Two terminal housings must be held on a transformer's coil former. Datum: the top front edge of the former's rail, midway between the poles; y outwards, z up.

- The rail has a pocket per pole at x ±3.75: 6.1 mm wide, from y −1.2 to −4.2, 10.5 mm deep and open below. Assembly is a push from above, without tools.
- The housings' flat backs lie at y = 5.5 and reach up to z = 16.25. Each has a dovetail at x ±3.75, from z 1.75 to 16.25. At its lower end it is 4.36 mm wide at the head, 2.76 mm at the neck and 1.08 mm deep; it widens upwards by 0.5° a side. They slide in from above.
- A 1.8 x 1.7 mm key, centred at y 5.5, z −3.85, then enters from the −x end as far as x = −1. It must lock the housings against lifting.
- A wire pull of 60 N upwards at y = 17, for one minute.
- Flame retardant. 20,000 a year.

A 60 N pull, some 20 mm outside the pockets, tries to tip the part over, so stiffness decides. I mould it in PA6-GF30 V0.

A back wall 2.6 mm thick holds the two dovetail grooves, closed at the bottom, and half of the key's slot. A 2.8 mm deck rests on the rail, and three gussets above it brace the wall. Three cheeks below bear on the rail's face. Their lead-ins draw the part home while the legs bend.

Each pocket takes one leg, 5.9 mm wide, with a barb that catches under the pocket's front wall. The leg tapers from 2.7 mm at the root, so it is stiff where the moment is greatest and yields near the tip. If both legs carry the whole moment, they see 60 x 19.5 / (2 x 5.9 x 2.7² / 6) = about 82 MPa, acceptable for a minute but not for good.

A window in the deck over each barb lets the mould form the barb's upper face without another slide.

The part in FreeCAD (millimetres):

```python
"""Secondary carrier. The origin lies at y = 5.5, z = -19.25 from the brief's datum, on the housings' backs; the axes run the same way."""

import math

import FreeCAD as App
import Part
from FreeCAD import Vector

DRAFT = 0.5
SLOPE = 0.009  # the same draft, as a slope
ROOT, LAND = 0.5, 0.5  # how far a rib is sunk in its wall; the least flat at an edge
SADDLE_H = 5
CORE_W = 120
LIMB = CORE_W / 6
BOBBIN_H = 59.5
COIL_Z = SADDLE_H + LIMB + BOBBIN_H / 2
TUBE_D = 56.6
PITCH = 7.5
RAIL_Y = 32.5
RAIL_LOW = 38
RAIL_TOP = 48.5
POCKET_D = 3
TERM_Y, TERM_Z = 38, 84
SEC_POLES = 2
TERM_H = 35.5
SIDE_T = 1.3
COVER_T = 2
OPEN_X = -(PITCH - SIDE_T) / 2
DOVE_NECK = 3
DOVE_W = 4.6
DOVE_D = 1.2
DOVE_Z = 21
KEY_W, KEY_H, KEY_L, KEY_Z, KEY_PLAY = 1.8, 1.7, 5.8, 15.4, 0.2
DECK_Z = COIL_Z + RAIL_TOP - TERM_Z
DECK_T, DECK_Y, BACK_T, CARRIER_END, CARRIER_Z = 2.8, -9.5, 2.6, 0.3, 6.4
GUSSET_T, GUSSET_TOP_T, GUSSET_Y, GUSSET_DROP, INSET = 1.2, 0.9, -9.3, 3, 0.1
RAIL_FACE = RAIL_Y - TERM_Y
POCKET_FACE = TUBE_D / 2 + POCKET_D - TERM_Y
LEG_W, LEG_TIP_T, LEG_PLAY, BARB, BARB_W, BARB_L, BARB_PLAY = 5.9, 1.4, 0.1, 0.4, 3.2, 2.6, 0.2
BARB_Z = COIL_Z + RAIL_LOW - BARB_PLAY - TERM_Z
LEG_Y = POCKET_FACE - LEG_PLAY
CHEEK_LEAD, CHEEK_LEAD_L = 0.8, 3.5


def row(count):
    """The middles of so many poles, pockets or slots."""
    return [(k - (count - 1) / 2) * PITCH for k in range(count)]


def both_sides(half):
    """A closed outline from its right half."""
    return [*half, *[(-x, y) for x, y in reversed(half)]]


def polygon(points):
    """A closed wire through the points."""
    return Part.makePolygon([*points, points[0]])


def section(width, rear, front, z):
    """A level rectangle, centred on x = 0."""
    return polygon([Vector(x, y, z) for x, y in both_sides([(width / 2, rear), (width / 2, front)])])


def loft(start, end):
    return Part.makeLoft([start, end], True, True)


def drafted(width, rear, front, z, end_z, taper=DRAFT):
    """A block that narrows on all sides from z to end_z."""
    inset = abs(end_z - z) * math.tan(math.radians(taper))
    return loft(section(width, rear, front, z), section(width - 2 * inset, rear + inset, front - inset, end_z))


def dovetail():
    """A tapered dovetail, which slides down to the floor of its groove."""
    flank = (DOVE_W - DOVE_NECK) / 2 / DOVE_D
    wires = []
    for z in (DOVE_Z, TERM_H):
        grow = (z - DOVE_Z) * math.tan(math.radians(DRAFT))
        shift = grow * math.hypot(1, flank)  # of the flank, along x
        half = [
            (DOVE_W / 2 + shift + flank * grow, -DOVE_D - grow),
            (DOVE_NECK / 2 + grow, (shift - grow) / flank),
            (DOVE_NECK / 2 + grow, DOVE_D / 4 + grow),
        ]
        wires.append(polygon([Vector(x, y, z) for x, y in both_sides(half)]))
    return loft(*wires)


def keyway():
    """The key's slot, half in the carrier and half in a housing."""
    length = COVER_T + KEY_L + KEY_PLAY
    wires = []
    for depth in (0, length):
        inset = depth * math.tan(math.radians(DRAFT))
        x = OPEN_X - COVER_T + depth
        y = KEY_W / 2 + KEY_PLAY - inset
        z = KEY_H / 2 + KEY_PLAY - inset
        wires.append(polygon([Vector(x, -y, KEY_Z - z), Vector(x, y, KEY_Z - z),
                              Vector(x, y, KEY_Z + z), Vector(x, -y, KEY_Z + z)]))
    return loft(*wires)


def carrier_leg():
    """A tapered leg, stiff at its root against a pull on the wires; a rib on its face ends in the barb."""
    tip = BARB_Z - BARB_L
    lean = SLOPE * (DECK_Z - tip)
    back = LEG_Y - LEG_TIP_T
    leg = loft(section(LEG_W, DECK_Y, LEG_Y, DECK_Z), section(LEG_W - 2 * lean, back, LEG_Y - lean, tip))
    profile = [(LEG_Y - ROOT, DECK_Z), (LEG_Y - ROOT, tip), (LEG_Y - lean, tip), (POCKET_FACE + BARB, BARB_Z - BARB), (POCKET_FACE + BARB, BARB_Z),
               (LEG_Y + SLOPE * (DECK_Z - BARB_Z), BARB_Z), (LEG_Y, DECK_Z)]
    rib = Part.Face(polygon([Vector(-BARB_W / 2, y, z) for y, z in profile])).extrude(Vector(BARB_W, 0, 0))
    return leg.fuse(rib)


def gusset(top):
    return loft(section(GUSSET_T, GUSSET_Y, ROOT - BACK_T, DECK_Z + DECK_T),
                section(GUSSET_TOP_T, -BACK_T - LAND, ROOT - BACK_T, top))


def cheek():
    """Bears on the rail's face; its lead-in draws the carrier home while the barbs bend the legs."""
    rib = drafted(GUSSET_T, RAIL_FACE, ROOT - BACK_T, DECK_Z, BARB_Z)
    profile = [(RAIL_FACE, BARB_Z), (RAIL_FACE + CHEEK_LEAD, BARB_Z), (RAIL_FACE, BARB_Z + CHEEK_LEAD_L)]
    lead = Part.Face(polygon([Vector(-GUSSET_T, y, z) for y, z in profile])).extrude(Vector(2 * GUSSET_T, 0, 0))
    return rib.cut(lead)


poles = SEC_POLES

width = poles * PITCH + 2 * CARRIER_END
end = width / 2 - GUSSET_T / 2 - INSET
ribs = [-end, *row(poles - 1), end]

back = drafted(width, -BACK_T, 0, DECK_Z, TERM_H)
back_low = drafted(width, -BACK_T, 0, DECK_Z, CARRIER_Z)

# deck, with a window over each barb
deck = drafted(width, DECK_Y, 0, DECK_Z, DECK_Z + DECK_T)
window = drafted(BARB_W, LEG_Y, RAIL_FACE, DECK_Z, DECK_Z + DECK_T, taper=-DRAFT)
for x in row(poles):
    deck = deck.cut(window.translated(Vector(x, 0, 0)))

added = [back_low, deck]
for k, x in enumerate(ribs):
    added.append(gusset(TERM_H if k % 2 else TERM_H - GUSSET_DROP).translated(Vector(x, 0, 0)))
    added.append(cheek().translated(Vector(x, 0, 0)))
for x in row(poles):
    added.append(carrier_leg().translated(Vector(x, 0, 0)))
part = back.multiFuse(added)

for x in row(poles):
    part = part.cut(dovetail().translated(Vector(x, 0, 0)))
part = part.cut(keyway().translated(Vector(row(poles)[0], 0, 0)))

result = part.removeSplitter()
Part.show(result)
```
